A small tracked robot needs the larger gear of its track drive, which turns the wheel's shaft at 347 rpm with up to 0.9 N m. Measured from the shaft's inner end, the 9.99 mm shaft, pushed in from outside the hull, has a 3 mm cross hole at 4 mm for a spring pin; a steel pinion of module 1 with 26 teeth runs from 8 to 13 mm, its axis 31 mm away; and a thrust washer of 18 mm outside diameter stands at 13.05 mm and bears on this gear. It runs greased inside a sealed hull, and 800 are needed a year.

The centre distance settles the teeth: 2 x 31 - 26 = 36 at module 1. At 18 mm radius, 0.9 N m is only 50 N on a 5 mm face, so steel isn't needed. I use 7075-T6, turned, hobbed and hard anodised for wear against the steel pinion.

The toothed disc spans 8 to 13 mm, level with the pinion, and its flat outer face meets the thrust washer with 0.05 mm to spare. A 16 mm hub fills the 8 mm back to the shaft's end and carries the cross hole. Its wall is 3 mm, so the pin presses on it with 0.9 / 0.013 = 69 N over 9 mm², about 8 MPa. The hub is well below the 33.5 mm root circle, so the hob runs out freely. The bore is 10.01 mm, a close sliding fit, because the shaft is pushed in from outside the hull. The teeth are thinned by 0.1 mm for backlash.

The model, in CadQuery:

```python
"""Drive gear. z is the distance from the robot's middle; the shaft's inner end is at z = 19.9."""

import math
import cadquery as cq

NEEDLE_BEARING_BORE = 10  # shaft diameter, inside the needles
SPUR_M = 1
GEAR_Z = 36
SPUR_B = 5
SPUR_PLAY = 0.1
GEAR_W = 27.9
GEAR_PIN_W = 23.9


def polar(r, degrees):
    return r * math.cos(math.radians(degrees)), r * math.sin(math.radians(degrees))


def gear_outline(plane, module, teeth, backlash=SPUR_PLAY):
    """Involute teeth of 20 degrees, the first on +x."""
    pitch = module * teeth / 2
    base, root, tip = pitch * math.cos(math.radians(20)), pitch - 1.25 * module, pitch + module
    thick = math.pi * module / 2 - backlash

    def involute(r):
        angle = math.acos(min(base / r, 1))
        return math.tan(angle) - angle

    def half(r):
        return math.degrees(thick / (2 * pitch) + involute(pitch) - involute(r))

    step = 360 / teeth
    wire = plane.moveTo(*polar(root, -half(root)))
    for k in range(teeth):
        a = k * step
        if k > 0:
            wire = wire.lineTo(*polar(root, a - half(root)))
        wire = (
            wire.threePointArc(polar(pitch, a - half(pitch)), polar(tip, a - half(tip)))
            .lineTo(*polar(tip, a + half(tip)))
            .threePointArc(polar(pitch, a + half(pitch)), polar(root, a + half(root)))
        )
    return wire.close()


hub = GEAR_PIN_W - 4
teeth = gear_outline(cq.Workplane("XY", origin=(0, 0, GEAR_W)), SPUR_M, GEAR_Z).extrude(SPUR_B)
cross_hole = cq.Workplane("XZ", origin=(0, 0, GEAR_PIN_W)).circle(3 / 2).extrude(20, both=True)

gear = (
    cq.Workplane("XY", origin=(0, 0, hub))
    .circle(16 / 2)
    .extrude(GEAR_W - hub)
    .faces("<Z")
    .chamfer(0.3)
    .union(teeth)
    .faces("<Z")
    .workplane(origin=(0, 0, 0))
    .hole(NEEDLE_BEARING_BORE + 0.01)
    .cut(cross_hole)
)

result = gear
```
